Covers the point where a motor's brake lead enters, seals it and holds the lead. The origin is on the motor's flat top, midway between the screws; the lead leaves forward.

- Four M2 × 6 screws at ±7 mm along and ±8.7 mm across, entering the motor by 3 mm.
- Lead: 6 mm in diameter, lying 6 mm above the flat.
- Crimped on it: a hexagonal brass ferrule, 8.2 mm across flats and 2.5 mm long, centred 3.8 mm forward.
- Rubber gasket 1.5 mm thick, with an upright eye round the lead: 1.2 mm wall, from 6.3 to 8.8 mm forward.
- Two wire splices, 2.8 mm across, at ±3 mm, from 3.3 to 7.7 mm behind the origin and 6 mm up.
- Height at most 15 mm. Pull 50 N, also push and twist.
- IP65, 100 °C, flame-retardant. 20,000 a year.

The lead is spliced in the open first, so the cap has to come straight down over it. Every inner shape therefore opens downward, the deep ones with draft, and the cap moulds without slides in glass-filled, flame-retardant PA6.

Two ribs 1.1 mm thick form a pocket round the ferrule with 0.3 mm of play. They stop it moving either way along the lead, and the pocket's sides stop the hexagon turning. The splices then see no pull.

At the front an arch wedges the gasket's eye, squeezing its wall by 0.25 mm. Underneath, a recess 1.2 mm deep presses the 1.5 mm gasket by a fifth. Feet round the screws stand on the metal, so tightening can't crush the rubber further. The hollow's corners are filled to leave at least 1.4 mm of pressing land.

The hood is 13 mm high with a 1.6 mm roof. Screw seats are 3 mm thick, which leaves 3 mm of each screw for the motor.

The part in CadQuery (millimetres):

```python
"""Brake cap."""

from math import cos, radians, sin, sqrt, tan
import cadquery as cq

FRAME = 80
DRAFT = 1
CLEAR = {2: 2.3, 2.5: 2.9, 3: 3.4, 4: 4.5}


class BrakeCap:
    screws = (7, 8.7)
    recess = 4.3
    base = (-10.8, -8.9, 9.8, 5.2, 11.4)
    base_h = 4.5
    hood = (-9.8, -8.4, 9, 3.4, 9.2)
    lean = 4
    top_half = 5.3
    height = 13
    edge_r = 1.2
    lead = 6


HOOD_R, CAP_BLEND = 1.8, 0.35  # of the hood's corners; of its foot and the base's top edge
CAP_SEAT, CAP_WALL, CAP_RIM, CAP_RIB = 3, 1.6, 0.8, 1.1
CAP_FOOT_R, LEAD_Z = 2, 6
GASKET_ROOM = 1.2
GASKET_PLAY = 0.2
GASKET_LAND = 1.4  # the least width that a cap presses on
EYE_WALL, EYE_L, EYE_LEAN, EYE_SQUEEZE = 1.2, 2.5, 8, 0.25  # the gasket's eye round a lying lead
FERRULE_WALL = 1.1
FERRULE_L = 2.5
FERRULE_PLAY = 0.3


def slope(angle):
    return tan(radians(angle))


def polar(r, angle):
    return r * cos(radians(angle)), r * sin(radians(angle))


def cap_plan(sizes, r, inset=0, z=0):
    """Plan of a cap's base or hood: a rectangle with cut rear corners."""
    rear, cut, front, rear_half, half = sizes
    side = [(front, half), (cut, half), (rear, rear_half)]
    points = side + [(x, -y) for x, y in reversed(side)]
    plan = cq.Wire.makePolygon([cq.Vector(x, y, z) for x, y in points], close=True)
    if inset:
        plan = plan.offset2D(-inset, "intersection")[0]
    if r:
        plan = plan.fillet2D(r, plan.Vertices())
    return cq.Workplane("XY", origin=(0, 0, z)).add(plan).toPending()


def cap_gable(cap, inset=0):
    """The hood seen from its end: two leaning sides and a flat top."""
    lean = (cap.hood[4] - cap.top_half) / (cap.height - cap.base_h)
    half = lambda z: cap.hood[4] - lean * (z - cap.base_h) - inset * sqrt(1 + lean ** 2)
    top = cap.height - inset
    return (
        cq.Workplane("YZ")
        .polyline([(half(0), 0), (half(top), top), (-half(top), top), (-half(0), 0)])
        .close()
        .extrude(FRAME, both=True)
    )


def cap_corners(cap, r):
    """The four corners of a cap's plan that lie within r of its screws, or beyond them."""
    size = 20
    corners = (
        cq.Sketch()
        .rarray(2 * (cap.screws[0] - r) + size, 2 * (cap.screws[1] - r) + size, 2, 2)
        .rect(size, size)
        .reset()
        .vertices()
        .fillet(r)
    )
    return cq.Workplane("XY").placeSketch(corners)


def ferrule_af(cap):
    return cap.lead + 2 * FERRULE_WALL


def anchorage(cap):
    """Along a lying lead, from the front: the back of the gasket's eye, the middle of the ferrule, the back of the rear rib."""
    eye = cap.base[2] - CAP_RIM - GASKET_PLAY - EYE_L
    half = CAP_RIB + (FERRULE_L + FERRULE_PLAY) / 2
    return eye, eye - half, eye - 2 * half


def arch(r, lean, x):
    """Across a lying lead at x: a half round over the lead, on two legs that lean."""
    y, z = polar(r, lean)
    foot = y + (LEAD_Z + z) * slope(lean)
    return (
        cq.Workplane("YZ", origin=(x, 0, 0))
        .moveTo(y, LEAD_Z + z)
        .threePointArc((0, LEAD_Z + r), (-y, LEAD_Z + z))
        .lineTo(-foot, 0)
        .lineTo(foot, 0)
        .close()
    )


def ahead(x, lean):
    """All that lies in front of a drafted wall at x."""
    wall = cq.Plane(origin=(x, 0, 0), xDir=(0, 1, 0), normal=(1, 0, slope(lean)))
    return cq.Workplane(wall).rect(FRAME, FRAME).extrude(FRAME)


def cap_room(cap):
    """The hollow of a cap. Its corners are filled, so that it presses a land of gasket all round."""
    spread = cap.base_h * slope(cap.lean)
    _, middle, rear = anchorage(cap)
    room = (
        cap_plan(cap.hood, HOOD_R, CAP_WALL - spread)
        .extrude(cap.height - CAP_WALL, taper=cap.lean)
        .intersect(cap_gable(cap, CAP_WALL))
        .cut(ahead(middle + 0.5, DRAFT / 2))
        .faces(">Z")
        .edges()
        .fillet(0.5)
    )
    # The walls round the ferrule's pocket
    walls = (
        cq.Sketch()
        .push([(rear + FRAME / 2, 0)])
        .rect(FRAME, ferrule_af(cap) + FERRULE_PLAY + 2 * CAP_RIB)
        .reset()
        .vertices()
        .fillet(1)
    )
    room = room.cut(cq.Workplane("XY").placeSketch(walls).extrude(cap.height, taper=-DRAFT / 2))
    corners = cap_corners(cap, CAP_FOOT_R + GASKET_PLAY + GASKET_LAND)
    return room.cut(corners.extrude(cap.height, taper=-DRAFT / 2))


def lead_way(cap):
    """Over a lying lead the cap comes straight down:
    an arch wedges the gasket's eye, and a pocket between two notched ribs holds the ferrule against pull, push and twist."""
    eye, middle, rear = anchorage(cap)
    across = ferrule_af(cap) + FERRULE_PLAY
    hexagon = (
        cq.Workplane("YZ", origin=(0, 0, LEAD_Z - across / 4))
        .transformed(rotate=(0, 0, 30))
        .polygon(6, 2 * across * 0.7 / cos(radians(30)))
        .extrude(cap.base[2])
    )
    pocket = (
        cq.Workplane("XY", origin=(middle, 0, 0))
        .rect(FERRULE_L + FERRULE_PLAY, across)
        .extrude(cap.height, taper=DRAFT / 2)
        .intersect(hexagon)
    )
    channel = arch(cap.lead / 2 + 0.1, DRAFT, rear - 1).extrude(eye - rear + 2)
    mouth = (
        arch(cap.lead / 2 + EYE_WALL - EYE_SQUEEZE, EYE_LEAN, eye - 1)
        .extrude(2 * EYE_L + 1)
        .intersect(ahead(eye - 0.1, -DRAFT / 2))
    )
    return pocket.union(channel).union(mouth)


cap = BrakeCap

hood = (
    cap_plan(cap.hood, 0, z=cap.base_h)
    .extrude(cap.height - cap.base_h, taper=cap.lean)
    .intersect(cap_gable(cap))
    .edges("not #Z")
    .fillet(HOOD_R)
    .faces(">Z")
    .edges()
    .fillet(cap.edge_r)
)
part = (
    cap_plan(cap.base, 1.5)
    .extrude(cap.base_h, taper=DRAFT / 2)
    .union(hood)
    .edges()
    .filter(lambda e: abs(e.Center().z - cap.base_h) < 0.01)
    .fillet(CAP_BLEND)
)

screws = 2 * cap.screws[0], 2 * cap.screws[1], 2, 2
recesses = (
    cq.Workplane("XY", origin=(0, 0, CAP_SEAT))
    .rarray(*screws)
    .circle(cap.recess / 2)
    .extrude(cap.height, taper=-DRAFT)
)
holes = cq.Workplane("XY").rarray(*screws).circle(CLEAR[2] / 2).extrude(CAP_SEAT)
part = part.cut(recesses).cut(holes)

# The recess under the cap: inside its rim and clear of its four feet
gasket = (
    cap_plan(cap.base, 0.6, CAP_RIM)
    .extrude(GASKET_ROOM)
    .cut(cap_corners(cap, CAP_FOOT_R).extrude(GASKET_ROOM))
)

result = part.cut(gasket).cut(cap_room(cap)).cut(lead_way(cap))
```
